A NEMA 17 motor (42 mm frame, 22 mm pilot, M3 threads 31 mm square, 0.27 kg) hangs under the deck of a syringe pump and drives the lead screw above it by a toothed belt; design the part that carries it, for 400 pumps a year. Seen along the screw and measured from its axis, the motor's shaft lies 44.5 mm below, and the housing has M4 threads at ±16 across and ±9 up and down, in a bay 46 mm wide that ends 17 mm above the axis. The motor stays below the deck, and its carrier comes up through an opening 45 × 20 mm, with the screw and its pulley, whose hub is 15 mm across, already in place; it must rise 2 mm to let the belt on and sink 1 mm to tighten it, against a belt pull of 28 N plus preload.

The motor has to go in after the screw and move up and down for the belt. A flat plate does both, laser-cut from 3 mm stainless 304. It is 42 mm wide, like the motor, and passes the deck's opening with 1.5 mm at each side.

The top is an open fork, so the plate slides up round the screw with the pulley on. A closed hole would mean taking the pulley off. The fork is 17 mm wide and clears the 15 mm hub by 1 mm at each side. Its root is set low enough to leave 1 mm under the hub with the motor fully raised.

Four upright slots, 4.5 mm wide, let the plate rise 2 mm and sink 1 mm about its normal place. Raised, its top stays 0.5 mm below the bay's roof. A 22.4 mm hole takes the motor's pilot with 0.2 mm of play all round, as much as the M3 screws have in their four 3.4 mm holes. The motor can so sit 0.2 mm off centre, which does no harm, as the slots set the belt.

The model, in FreeCAD:

```python
"""Motor mount. Hangs the motor under the deck; its slots set the belt.

x runs across the plate and y upward, from the deck's top, which lies 13 below the screw's axis.
"""

import FreeCAD as App
import Part
from FreeCAD import Vector

CLEAR = {3: 3.4, 4: 4.5, 5: 5.5}


def pattern(us, vs):
    return [(u, v) for u in us for v in vs]


SCREW_Z = 13
PLATE_T = 3
MOTOR_Z = -31.5
MOTOR_W = 42
MOTOR_PILOT = 22
MOTOR_HOLES = pattern((-15.5, 15.5), (-15.5, 15.5))
MOUNT_TOP, MOUNT_FORK, BELT_SLACK, BELT_TAKE_UP = 27.5, 17, 2, 1  # the motor rises to take the belt, and sinks to tighten it
MOUNT_HOLES = pattern((-16, 16), (SCREW_Z - 9, SCREW_Z + 9))


def rounded(corners):
    """A face through square corners (u, v, radius)."""
    points = [Vector(u, v, 0) for u, v, r in corners]
    arcs = []
    for i, (u, v, r) in enumerate(corners):
        p = points[i]
        back = (points[i - 1] - p).normalize()
        ahead = (points[(i + 1) % len(points)] - p).normalize()
        inward = back + ahead
        middle = p + inward * (r * (1 - 0.5 ** 0.5))
        arcs.append((p + back * r, middle, p + ahead * r))
    edges = []
    for i, (start, middle, end) in enumerate(arcs):
        edges.append(Part.LineSegment(arcs[i - 1][2], start).toShape())
        edges.append(Part.Arc(start, middle, end).toShape())
    return Part.Face(Part.Wire(edges))


def mount_corners():
    w, fork = MOTOR_W / 2, MOUNT_FORK / 2
    low, root = MOTOR_Z - w, SCREW_Z - fork - BELT_SLACK
    return [(-w, low, 3), (w, low, 3), (w, MOUNT_TOP, 5), (fork, MOUNT_TOP, 1), (fork, root, 8), (-fork, root, 8), (-fork, MOUNT_TOP, 1), (-w, MOUNT_TOP, 5)]


def slot(y, z, length, width):
    """An upright slot through the plate, length between its end centres."""
    r, h = width / 2, length / 2
    a, b = Vector(y + r, z - h, 0), Vector(y + r, z + h, 0)
    c, d = Vector(y - r, z + h, 0), Vector(y - r, z - h, 0)
    wire = Part.Wire([
        Part.LineSegment(a, b).toShape(),
        Part.Arc(b, Vector(y, z + h + r, 0), c).toShape(),
        Part.LineSegment(c, d).toShape(),
        Part.Arc(d, Vector(y, z - h - r, 0), a).toShape(),
    ])
    return Part.Face(wire).extrude(Vector(0, 0, PLATE_T))


mount = rounded(mount_corners()).extrude(Vector(0, 0, PLATE_T))

cuts = [Part.makeCylinder(MOTOR_PILOT / 2 + 0.2, PLATE_T, Vector(0, MOTOR_Z, 0))]
for y, z in MOTOR_HOLES:
    cuts.append(Part.makeCylinder(CLEAR[3] / 2, PLATE_T, Vector(y, MOTOR_Z + z, 0)))
for y, z in MOUNT_HOLES:
    cuts.append(slot(y, z + (BELT_TAKE_UP - BELT_SLACK) / 2, BELT_SLACK + BELT_TAKE_UP, CLEAR[4]))

result = mount.cut(cuts)
Part.show(result)
```
